An operator's touch screen hangs on the outside of a machine's sheet steel wall, 1.5 mm thick. The screen weighs 3.4 kg, is 330 mm wide and 380 high, and has four M4 threads in a 100 mm square round the centre of its back. Its cable comes through the wall 137 mm below that centre and needs at least 25 mm between wall and screen. Behind the wall a frame rail covers the strip from 7 to 47 mm below the centre and a post begins 107 mm to one side of it, so nothing can pass through there; elsewhere the inside can be reached during assembly. The holder should stay hidden behind the screen. Twenty a year are wanted.

A top-hat section does this in one piece: two feet on the wall, two webs, and a flat face for the screen. It is laser cut from 3.04 mm DC01 steel and folded four times, which suits twenty a year without any tool.

The face stands 30 mm off the wall, so the cable has room to turn. At 220 by 140 mm the mount is hidden by the screen, and its lower edge ends 70 mm below the centre, well above the cable's hole.

Four 4.5 mm holes match the screen's threads. The hat is open at the back, so these screws go in from behind before the mount meets the wall. The feet have four 5.5 mm holes at 95 mm to either side, 10 and 55 mm above the centre. All lie above the frame rail and short of the post, so their screws can be driven from inside the wall and no head shows outside. Plain holes alone would give the M5 screws no thread, and loose nuts can't be held behind the screen. So four M5 weld nuts without a collar, 4 mm high, are projection welded over them, on the feet's side toward the screen, before the screen is fitted. Wall, foot and nut are 8.5 mm thick together, so screws 10 mm long fill the nuts' threads.

The part in CadQuery (millimetres):

```python
"""Screen mount."""

import cadquery as cq

CLEAR = {2: 2.4, 2.5: 2.9, 3: 3.4, 4: 4.5, 5: 5.5, 6: 6.6, 8: 9}
PLATE = 3.04
SCREEN_OFF = 30
VESA = [(y, z) for y in (-50, 50) for z in (-50, 50)]  # VESA 100
MOUNT_SCREWS = [(y, z) for y in (-95, 95) for z in (10, 55)]


def screen_mount_outline():
    inner, outer = 72 - PLATE / 2, 72 + PLATE / 2
    return [
        (-110, 0),
        (-inner, 0),
        (-inner, SCREEN_OFF - PLATE),
        (inner, SCREEN_OFF - PLATE),
        (inner, 0),
        (110, 0),
        (110, PLATE),
        (outer, PLATE),
        (outer, SCREEN_OFF),
        (-outer, SCREEN_OFF),
        (-outer, PLATE),
        (-110, PLATE),
    ]


def inside_bend(edge):
    c = edge.Center()
    return abs(c.x) < 100 and 0.1 < c.y < SCREEN_OFF - 0.1


def outside_bend(edge):
    c = edge.Center()
    return abs(c.x) < 100 and not 0.1 < c.y < SCREEN_OFF - 0.1


def make_screen_mount():
    part = cq.Workplane("XY").polyline(screen_mount_outline()).close().extrude(70, both=True)
    part = part.edges("|Z").filter(inside_bend).fillet(PLATE)
    part = part.edges("|Z").filter(outside_bend).fillet(2 * PLATE)

    vesa_holes = cq.Workplane("XZ").pushPoints(VESA).circle(CLEAR[4] / 2).extrude(-SCREEN_OFF)
    # an M5 weld nut goes over each of these, on the side toward the screen
    mount_holes = cq.Workplane("XZ").pushPoints(MOUNT_SCREWS).circle(CLEAR[5] / 2).extrude(-PLATE)
    return part.cut(vesa_holes).cut(mount_holes)


result = make_screen_mount()
```
